Each side of a toy rover has an arm that holds a solar panel out and up; 40,000 arms are needed a year. The datum is the deck's top on the rover's centre line, where the opposite arm begins. The deck is 2 mm thick, has 6.95 × 2 mm slots running across at 6.5 and 20.5 mm out, and ends at 26 mm. The panel's 2 mm thick support plate has its underside 31 mm up and a 9.95 × 2 mm slot centred 47 mm out. A brace in front of the arm brings a 7 mm tall, 2 mm thick tab at 14 mm out and 7 mm up, and holds the arm down. Two 0.9 mm motor leads must pass 7 mm out and 7 mm up. Fore and aft, the wheels leave 23 mm free. Lifting the rover by the panel puts 1.1 N at 30.5 mm behind the arm. The kit's screw is 2 × 5 mm with a 4.8 mm flange.

The arm is a flat plate across the rover, laser-cut from 2 mm plywood. A 15 mm high beam lies along the deck, and from it a 13.5 mm wide limb rises outward at 55° to the support plate. The foot runs to 33.5 mm, past the deck's edge, in the free space between the wheels.

Lifting by the panel bends the plate across its thin side: 1.1 × 30.5 = 34 N mm, or 34 / (8.8 × 4 / 6) = 5.8 MPa in the slit tab at the tip.

Two 7 mm tabs enter the deck. The 10 mm tab at the tip has a 1.2 mm slit, 3.5 mm into the arm, for a screw that clamps the support plate. The brace's slot is 6.95 × 2 mm, and a 3 mm hole passes both leads. The inner end stops 0.2 mm short of the centre line, so the two arms don't jam.

The part in CadQuery (millimetres):

```python
"""Wing arm, drawn flat: x runs outward from the rover's centre line, y up from the deck's top, z through the plywood."""

import math
import cadquery as cq

PLY = 2  # set to the measured thickness of each batch: the slots follow it
TAB, SHORT_TAB = 10, 7
TAB_LEAD_IN = 0.3
TAB_PRESS = 0.05  # a slot is this much shorter than its tab
SLIT_W, SLIT_DEPTH = 1.2, 5.5  # a screw in the slit spreads the tab; the depth counts from the slotted plate's far face
TAB_SET_BACK = 0.2  # a slit tab ends below that face, so that the screw's flange clamps the plate
CORNER_R = 0.5
ARM_SEAM = 0.4
ARM_FOOT, ARM_BEAM_H, ARM_H, ARM_TIP_W, ARM_ANGLE = 33.5, 15, 31, 16.5, 55
ARM_TAB_XS = (6.5, 20.5)
LEAD_HOLE_X, LEAD_HOLE_D = 7, 3
GUSSET_X = 14
GUSSET_H = 14
ARM_RUN = 1 / math.tan(math.radians(ARM_ANGLE))
PAD_X = ARM_FOOT + ARM_H * ARM_RUN - ARM_TIP_W / 2


def add_tab(plate, at, heading, width, slit):
    """Adds a slit tab to the plate. It stands on the edge at `at` and points to `heading`, in degrees from +x."""
    half, end = width / 2, PLY - TAB_SET_BACK
    edge = cq.Workplane("XY", origin=(at[0], at[1], 0)).transformed(rotate=(0, 0, heading - 90))
    tab = (
        edge.polyline([(half, 0), (half, end - TAB_LEAD_IN), (half - TAB_LEAD_IN, end), (TAB_LEAD_IN - half, end),
                       (-half, end - TAB_LEAD_IN), (-half, 0)])
        .close()
        .extrude(PLY)
    )
    gap = edge.center(0, PLY - slit / 2).rect(SLIT_W, slit).extrude(PLY)
    return plate.union(tab).cut(gap)


tip_inner = PAD_X - ARM_TIP_W / 2
knee = tip_inner - (ARM_H - ARM_BEAM_H) * ARM_RUN
arm = (
    cq.Workplane("XY")
    .polyline([(ARM_SEAM / 2, 0), (ARM_FOOT, 0), (tip_inner + ARM_TIP_W, ARM_H), (tip_inner, ARM_H),
               (knee, ARM_BEAM_H), (ARM_SEAM / 2, ARM_BEAM_H)])
    .close()
    .extrude(PLY)
    .edges("|Z")
    .fillet(CORNER_R)
)
for x in ARM_TAB_XS:
    arm = add_tab(arm, (x, 0), -90, SHORT_TAB, PLY)
arm = add_tab(arm, (PAD_X, ARM_H), 90, TAB, SLIT_DEPTH)

openings = (
    cq.Workplane("XY")
    .moveTo(GUSSET_X, GUSSET_H / 2)
    .rect(PLY, SHORT_TAB - TAB_PRESS)
    .moveTo(LEAD_HOLE_X, GUSSET_H / 2)
    .circle(LEAD_HOLE_D / 2)
    .extrude(PLY)
)

result = arm.cut(openings)
```
